The upper arm's lift joint needs a plate that ties its output to the shoulder base; 12 a year, in sea water. It sees 176 N m about the joint's axis at peak, and 60 N m of twist about the vertical from the slew.

The joint's axis is level, 80 mm above the base's top face. Its output is 50 mm across, with six M6 threads, 10 deep, on a 36 circle. Two 6 mm dowels stand out by 6, level with the axis, 18 to either side; their distance scatters a little. A 10 mm stop pin must be held 42 mm below the axis and stand out 7.5 towards the joint. The base offers three holes for M8 screws from below, 28 apart and centred under the axis, in a line 7.5 mm from the output's face. The screws stand 13.5 mm out.

A 15 mm plate of 6061 puts the M8 threads in the middle of its edge, 7.5 mm from the output, with 3.5 mm of metal on each side. It's milled in three set-ups and hard anodised.

The plate is rounded about the output and widens to a 76 mm foot. At 176 N m the foot tips about its edge and the outermost screw pulls with about 2 kN. The 60 N m of twist is shared by the two strips beside the stop pin's hole, each 31 × 15, and gives 30,000 / (0.248 × 31 × 15²) = 17 MPa in them.

The output's screws are sunk, with 8 mm of plate under their heads, so an M6 × 16 has 8 mm in the thread. One dowel gets a reamed hole. The other gets a slot, 1 mm longer and 0.04 wider than the dowel, which points at the hole: it fixes the angle and lets the distance vary. The stop pin's hole is reamed 0.02 under size, for a press fit. Both holes and the slot are masked for the anodising: a layer of 0.05 would close each by about 0.05, more than the slot's play. Their bare metal gets jointing paste when the pins go in, or sea water would eat it beside the stainless steel.

The part in build123d (millimetres):

```python
"""Shoulder cheek. Its foot, at +x, stands on the shoulder base."""

import math
from collections import namedtuple
from build123d import *

Bearing = namedtuple("Bearing", "bore outside width split")
Motor = namedtuple("Motor", "outside gap_d bore stack winding")  # gap_d: the stator's bore; winding: each end's overhang
SPIGOT_L = 18
BEARING_688 = Bearing(8, 16, 5, 10.6)
DRIVE_T = 8
PORT_THREAD = 11.11
PORT_PITCH = 1.27
SUPPLY_THREAD, SUPPLY_PITCH = 15.88, 1.411  # 5/8-18 UNF
RESTRICTOR_THREAD = 24
Reducer = namedtuple("Reducer", "sold_as ratio outside pilot pilot_l flange pcd bolt bolt_l spline")  # spline: the flexspline's pitch diameter
JOINT_WALL = 4
JOINT_CAP_T = 8
REDUCER_Z = 12
OUTPUT_SCREWS = 6
OUTPUT_GRIP = 8
DOWEL_DEPTH = 7
DOWEL_FLOAT, DOWEL_PLAY = 1, 0.04  # the second dowel's room along and across its slot
STOP_PIN_GRIP = 0.02  # the m6 pin's hole is reamed so much under size
BRAKE_L = 14
WIRE_BUSH_D = 7
SLEEVE_WALL = 7
SLEEVE_WEB = 9
END_PLATE_T = 8


class JointSize:
    """All sizes of a joint, from those of its can, reducer and motor. swing: degrees between its stops."""

    def __init__(self, name, can, output, output_pcd, screw, reducer, motor, brake, swing, stop_d, stop_r, key_angle=0):
        self.name, self.can, self.output, self.screw, self.reducer, self.motor, self.brake = name, can, output, screw, reducer, motor, brake
        self.swing, self.stop_d, self.stop_r, self.key_angle = swing, stop_d, stop_r, key_angle
        self.bore, self.seal, self.sleeve, self.rear_pilot = can - 2 * JOINT_WALL, output + 12, motor.outside + 2 * SLEEVE_WALL, round(reducer.spline) + 8
        self.bolt_holes, self.plate_screws, self.brake_screws = circle(reducer.pcd, 8, 22.5), circle(motor.outside + SLEEVE_WALL, 4, 45), circle(brake - 6, 2, 90)
        self.output_holes, self.dowels = circle(output_pcd, OUTPUT_SCREWS), circle(output_pcd, 2, 90)
        self.socket_r = self.sleeve / 2 - 3.5
        self.flange_z = REDUCER_Z + reducer.pilot_l
        self.tube_z, self.sleeve_z = self.flange_z - SPIGOT_L, self.flange_z + reducer.flange
        self.bearing_z = self.sleeve_z + SLEEVE_WEB - BEARING_688.width
        self.stack_z = self.sleeve_z + SLEEVE_WEB + motor.winding + 1
        self.wire_z = self.stack_z + motor.stack + WIRE_BUSH_D / 2
        self.plate_z = self.stack_z + motor.stack + motor.winding + 5
        self.brake_z = self.plate_z + END_PLATE_T
        self.servo_z = self.brake_z + BRAKE_L
        self.tube_end = self.servo_z + 2 * DRIVE_T + SPIGOT_L
        self.length = self.tube_end + JOINT_CAP_T


def circle(diameter, count, start=0):
    angles = [math.radians(start + 360 * k / count) for k in range(count)]
    return [(diameter / 2 * math.cos(a), diameter / 2 * math.sin(a)) for a in angles]


SIZE_25 = Reducer("size 25, 108 N m mean load, 176 N m peak, 156 N m tilting", 160, 107, 86, 36, 10, 96, 5, 30, 63.5)
LARGE = JointSize("Large", 116, 50, 36, 6, SIZE_25, Motor(70, 51, 40, 18, 5), brake=56, swing=100, stop_d=10, stop_r=42)  # slew and lift
ARM_PLATE_T = 15
SHOULDER = 138
LIFT_H = 80
LIFT_FACE = -30  # the lift's output lies so far to starboard of the slew axis, when the arm points ahead
SHOULDER_HUB_R = 33
CHEEK_FOOT = 76
CHEEK_PITCH = 28
PITCH = {3: 0.5, 4: 0.7, 5: 0.8, 6: 1, 8: 1.25, 10: 1.5, RESTRICTOR_THREAD: 1.5, PORT_THREAD: PORT_PITCH, SUPPLY_THREAD: SUPPLY_PITCH}
CLEAR = {3: 3.4, 4: 4.5, 5: 5.5, 6: 6.6, 8: 9, 10: 11}
CAP_HEAD = {3: (5.5, 3, 2.5), 4: (7, 4, 3), 5: (8.5, 5, 4), 6: (10, 6, 5), 8: (13, 8, 6)}
UP = (0, 0, 1)
DOWN = (0, 0, -1)
STARBOARD = (1, 0, 0)
UNDER_TOP = (Align.CENTER, Align.CENTER, Align.MAX)


def outline(corners):
    """A face through corners (x, y), or (x, y, radius) where they are rounded."""
    with BuildSketch() as face:
        with BuildLine():
            Polyline(*[c[:2] for c in corners], close=True)
        make_face()
        for x, y, radius in [c for c in corners if len(c) == 3]:
            fillet(face.vertices().sort_by_distance((x, y, 0))[0], radius)
    return face.sketch


def seat(point, way, across=None):
    """A place whose z axis points out of the work."""
    return Plane(point, x_dir=across, z_dir=way).location


def seats(points, z, way=UP):
    return [seat((x, y, z), way, STARBOARD) for x, y in points]


def raised(places, height):
    return [place * Pos(0, 0, height) for place in places]


def drill(places, diameter, depth):
    with Locations(*places):
        Cylinder(diameter / 2, depth, align=UNDER_TOP, mode=Mode.SUBTRACT)


def blind_hole(places, diameter, depth):
    """Ends in the drill's point."""
    drill(places, diameter, depth)
    with Locations(*raised(places, -depth)):
        Cone(0, diameter / 2, 0.3 * diameter, align=UNDER_TOP, mode=Mode.SUBTRACT)


def tap(places, size, depth):
    """A blind thread, with its core hole running on."""
    drill(places, size, depth)
    drill(places, size - PITCH[size], depth + 2.5 * PITCH[size])


def counterbore(places, size, through, diameter, depth):
    drill(places, CLEAR[size], through)
    drill(places, diameter, depth)


def dowel_slot(size):
    """Points at the round dowel hole: its flanks clock the plate and pass torque, and its length takes up the scatter of the dowels' distance."""
    with BuildSketch() as slot:
        with Locations(size.dowels[1]):
            SlotOverall(size.screw + DOWEL_FLOAT, size.screw + DOWEL_PLAY, rotation=90)
    return slot.sketch


def output_face(size):
    """Holes for screws, dowels and stop pin in a plate whose face z = 0 lies on a joint's output."""
    counterbore(seats(size.output_holes, ARM_PLATE_T), size.screw, ARM_PLATE_T, CAP_HEAD[size.screw][0] + 1, ARM_PLATE_T - OUTPUT_GRIP)
    blind_hole(seats(size.dowels[:1], 0, DOWN), size.screw, DOWEL_DEPTH)  # H7
    extrude(dowel_slot(size), DOWEL_DEPTH, mode=Mode.SUBTRACT)
    drill(seats([(size.stop_r, 0)], ARM_PLATE_T), size.stop_d - STOP_PIN_GRIP, ARM_PLATE_T)


CHEEK_SCREWS = [(SHOULDER + k * CHEEK_PITCH, -LIFT_FACE - ARM_PLATE_T / 2) for k in (-1, 0, 1)]

hub, half = SHOULDER_HUB_R, CHEEK_FOOT / 2
with BuildPart() as cheek:
    extrude(outline([(-hub, -hub, hub - 2), (LIFT_H, -half, 1), (LIFT_H, half, 1), (-hub, hub, hub - 2)]), ARM_PLATE_T)
    output_face(LARGE)
    tap([seat((LIFT_H, x - SHOULDER, ARM_PLATE_T / 2), STARBOARD) for x, _ in CHEEK_SCREWS], 8, 18)

result = cheek.part
```
